- Supports one side of a robot's wrist on its tilt axis and houses the shaft that drives the tool's rotation.
- Datum: wrist centre; distances run outward along the tilt axis; mm.
- Wrist: face at 42, bore Ø41, six M4 threads on Ø51.
- Fork bearing 60 × 78 × 10, from 44 to 54.
- Drive shaft: bearings 12 × 28 × 8 at 31 to 39 and 55 to 63. A wave spring of Ø27 needs 53 to 55. A 15 × 24 × 7 shaft seal goes between the bearings.
- A gear turns inside 31, and a pulley hub outside 64.
- Gear grease inside, dry belt outside.
- The gear's axis may miss its mate's by less than 0.1.
- About 230 N radial at standstill; shaft up to 2,800 rpm.
- 300 a year.

Five seats share one axis and the gears allow little error, so this is a turned part, made in two chuckings. It sits at the far end of the arm and is aluminium for that reason, in 7075-T6.

Outside, a spigot of 40.98 mm centres it in the wrist, with an O-ring groove 2 mm deep to hold back the grease. Next comes the 60 mm seat for the fork bearing, and a Ø65 shoulder that the bearing stops against. Six M4 screws pass through the outer 21 mm of its length to the wrist.

Inside, the bearing beside the gear is pressed in by 0.02 mm and locates the shaft. The outer one slides in a 28 mm seat against the wave spring, so length errors don't clamp the balls. A land of Ø20 between them backs up the seal. Both bearing seats are held to the spigot, within 0.02 and 0.025 mm.

CAD program (OpenSCAD, mm):

```openscad
// Trunnion.

$fn = 96;
eps = 0.1;

LEAD_IN = 0.5;
PRESS = 0.01;
SEAT_PRESS = 0.02;
CLEARANCE = 4.5;  // M4
GROOVE_WIDTH = 3.4;
GROOVE_DEPTH = 2;
SUPPORT_BEARING = [60, 78, 10];
SHAFT_BEARING = [12, 28, 8];
SPRING_ROOM = 2;
SHAFT_SEAL = [15, 24, 7];
BAY_Y = 54;
WRIST_HALF = 42;
TRUNNION_SPIGOT = 41;
TRUNNION_CIRCLE = 51;
TRUNNION_INNER = 31;
TRUNNION_OUTER = 63;
TRUNNION_FIT = 0.02;  // off its spigot, which places one of the mitre gears

SHAFT_COLLAR = [TRUNNION_INNER + SHAFT_BEARING[2], TRUNNION_OUTER - SHAFT_BEARING[2]];
SPRING_SEAT = SHAFT_COLLAR[1] - SPRING_ROOM;
SEAL_SEAT = SPRING_SEAT - 1 - SHAFT_SEAL[2];
TRUNNION_RING = [TRUNNION_SPIGOT - 2 * GROOVE_DEPTH, 37];

// Whether land k stands out from its neighbour j.
function free(lands, k, j, sign, chamfer) =
    j < 0 || j >= len(lands) ? true : sign * (lands[k][0] - lands[j][0]) > 2 * chamfer;

// A turned contour [radius, z] through lands [diameter, where it ends], with a chamfer on each corner that stands out.
function steps(start, lands, inside = false, chamfer = LEAD_IN) =
    let (sign = inside ? -1 : 1)
    [
        for (k = [0 : len(lands) - 1])
            let (
                r = lands[k][0] / 2,
                low = k == 0 ? start : lands[k - 1][1],
                high = lands[k][1]
            )
            each concat(
                free(lands, k, k - 1, sign, chamfer)
                    ? [[r - sign * chamfer, low], [r, low + chamfer]] : [[r, low]],
                free(lands, k, k + 1, sign, chamfer)
                    ? [[r, high - chamfer], [r - sign * chamfer, high]] : [[r, high]]
            )
    ];

function reversed(points) = [for (i = [len(points) - 1 : -1 : 0]) points[i]];

outside = steps(TRUNNION_INNER, [
    [TRUNNION_SPIGOT - TRUNNION_FIT, WRIST_HALF],
    [SUPPORT_BEARING[0] + PRESS, BAY_Y],
    [65, TRUNNION_OUTER]
]);
inside = steps(TRUNNION_INNER, [
    [SHAFT_BEARING[1] - SEAT_PRESS, SHAFT_COLLAR[0]],
    [SHAFT_SEAL[1], SHAFT_COLLAR[0] + 2],
    [20, SEAL_SEAT],
    [SHAFT_SEAL[1], SPRING_SEAT],
    [SHAFT_BEARING[1], TRUNNION_OUTER]
], inside = true);

// Half section of a groove for an O-ring of that bore, round a spigot.
module ring_groove(bore, z) {
    translate([bore / 2, z - GROOVE_WIDTH / 2])
        square([2 * GROOVE_DEPTH, GROOVE_WIDTH]);
}

// Clearance holes for the screws, through the flange.
module screw_holes() {
    for (k = [0 : 5])
        rotate([0, 0, 30 + 60 * k])
            translate([TRUNNION_CIRCLE / 2, 0, WRIST_HALF - 1])
                cylinder(d = CLEARANCE, h = TRUNNION_OUTER - WRIST_HALF + 1 + eps);
}

module trunnion() {
    difference() {
        rotate_extrude()
            difference() {
                polygon(concat(outside, reversed(inside)));
                ring_groove(TRUNNION_RING[0], TRUNNION_RING[1]);
            }
        screw_holes();
    }
}

trunnion();
```
